Inside an artificial palm, a floating bar splits one pull between the thumb and the four fingers. About a third should go to the thumb, so that it arrives first.

The pull comes from a 1.2 mm braided line. It runs round a brass sheave, 10 mm in diameter and 3 mm wide, and returns to the wrist. The sheave turns on a 4 × 10 mm steel pin that this bar holds. At worst the sheave pulls with 380 N. At a fifth of the stroke the line leaves toward the wrist at 22° to the bar's square. The bar swings by about 26° as the hand shuts, which takes this angle from 27° down to 1°. The thumb takes up 8 mm of cord, and while it leads the fingers the angle first rises, to 51° at most.

The thumb's cord is 0.8 mm thick and tied in a loop. The fingers hang on a closed loop of the 1.2 mm line. Neither may run over a sharp edge, and a slack line must not jump off the sheave. One per hand, 50 a year.

The split fixes the lever. The sheave's pin sits 8 mm from the fingers' hole and 17 mm from the thumb's, so the thumb gets 8 ÷ 25, or 32%.

At 380 N that is 122 N on the thumb's cord, and 122 × 17 = 2070 N mm at the pin. The sheave's pocket leaves two walls there, each 3.2 mm thick and 13 mm deep. Less the pin's hole they see about 12 MPa, which solid PETG printed flat can carry. The ends need less and taper to 10 mm.

Both cord holes are 3 mm, rounded to 2.5 mm radius on each face as saddles. Fine layers keep them smooth.

The pocket gives the sheave 0.3 mm all round. Its closed side keeps a slack line in the groove. A straight pocket that leans 11°, between the bar's square and the line, doesn't clear the line, which strays from it by 16° in the open hand and by 10° in the shut one: it bears on the bare edge of such a pocket's mouth, by up to 2 mm, and would fray there under load. While the thumb leads, the line strays further, by up to 40°: the thumb's end of the bar lies 25 × sin 27° = 11.3 mm behind the fingers' hole in the open hand, and 8 mm more makes 19.3 mm, which is 51° on a 25 mm bar. In the shut hand the half of the line that is tied at the wrist slants the other way: its end lies about 2 mm further out than the sheave's groove and 13 mm behind the pin, which is 9°, and takes it 8° past the bar's square. So the pocket fans out through the bar's side, from 10° past the square to 52° on the line's side, and the upright edges of its mouth are rounded to 1 mm. That leaves 3.7 mm between pocket and thumb's hole, and 1.1 mm beside the fingers' hole, where their loop doesn't press. The closed side still backs the line over 118°. The pin presses into a reamed 3.97 mm seat.

The part in CadQuery (millimetres):

```python
"""Thumb bar."""

import math
import cadquery as cq

SLIDE = 0.3  # play a side where printed pieces slide
LEAD_IN = 0.6
BAR_W = 13
BAR_END_W = 10
BAR_HOLE = 3
BAR_ROUND = 2.5
LEVER_SPAN = 25
LEVER_MAIN = 8
POCKET_LEAN = (-10, 52)  # the sheave's pocket is open between these angles to the bar's square, and clears the line over its whole swing
MOUTH_ROUND = 1
LEVER_T = 10
SHEAVE_D = 10
SHEAVE_T = 3
SHEAVE_SEAT = 3.97


def polar(radius, angle):
    return cq.Vector(radius * math.cos(math.radians(angle)), radius * math.sin(math.radians(angle)))


def make_whippletree_bar(stations, thickness, holes):
    """Deepest at its middle hole. The cords are tied in loops round it, so that they pull in its plane and no knot has to stop in a hole."""
    first, middle, last = stations
    side = []
    for end, order in ((first, 1), (last, -1)):
        lean = math.degrees(math.asin((BAR_W - BAR_END_W) / 2 / (end - middle)))
        for y, width in ((end, BAR_END_W), (middle, BAR_W))[::order]:
            p = cq.Vector(0, y) + polar(width / 2, lean)
            side.append((p.x, p.y))
    a, b, c, d = side
    e, f, g, h = [(-x, y) for x, y in reversed(side)]
    return (
        cq.Workplane("XY", origin=(0, 0, -thickness / 2))
        .moveTo(*a)
        .lineTo(*b)
        .threePointArc((BAR_W / 2, middle), c)
        .lineTo(*d)
        .threePointArc((0, last + BAR_END_W / 2), e)
        .lineTo(*f)
        .threePointArc((-BAR_W / 2, middle), g)
        .lineTo(*h)
        .threePointArc((0, first - BAR_END_W / 2), a)
        .close()
        .extrude(thickness)
        .faces("|Z")
        .edges()
        .chamfer(LEAD_IN)
        .faces(">Z")
        .workplane(origin=(0, 0, 0))
        .pushPoints([(0, y) for y in holes])
        .hole(BAR_HOLE)
        .edges(cq.selectors.RadiusNthSelector(0))
        .fillet(BAR_ROUND)  # saddles for the cords
    )


def make_pocket():
    """All that the line covers while it swings about the sheave, and the space beside the bar, into which the mouth's edges are rounded."""
    room, side = SHEAVE_D / 2 + SLIDE, -BAR_END_W / 2
    half = SHEAVE_T / 2 + SLIDE
    start, end = (180 + lean for lean in POCKET_LEAN)
    upper, lower = polar(room, start - 90), polar(room, end + 90)
    back = polar(room, (start + end) / 2 + 180)
    upper_mouth = upper.y + (side - upper.x) * math.tan(math.radians(start))
    lower_mouth = lower.y + (side - lower.x) * math.tan(math.radians(end))
    return (
        cq.Workplane("XY", origin=(0, -LEVER_MAIN, -half))
        .moveTo(side, upper_mouth)
        .lineTo(upper.x, upper.y)
        .threePointArc((back.x, back.y), (lower.x, lower.y))
        .lineTo(side, lower_mouth)
        .lineTo(side, -LEVER_SPAN)
        .lineTo(side - BAR_W, -LEVER_SPAN)
        .lineTo(side - BAR_W, LEVER_SPAN)
        .lineTo(side, LEVER_SPAN)
        .close()
        .extrude(2 * half)
        .edges("|Z")
        .edges(cq.selectors.BoxSelector((side - 0.01, -LEVER_SPAN, -half), (side + 0.01, 0, half)))
        .fillet(MOUTH_ROUND)
    )


def make_thumb_bar():
    """Takes the main line on a sheave, and shares its pull between the finger bar and the thumb. The pocket's wall keeps a slack line in the groove"""
    return (
        make_whippletree_bar((-LEVER_SPAN, -LEVER_MAIN, 0), LEVER_T, (-LEVER_SPAN, 0))
        .cut(make_pocket())
        .cut(
            cq.Workplane("XY", origin=(0, -LEVER_MAIN, 0))
            .circle(SHEAVE_SEAT / 2)
            .extrude(LEVER_T, both=True)
        )
    )


result = make_thumb_bar()
```
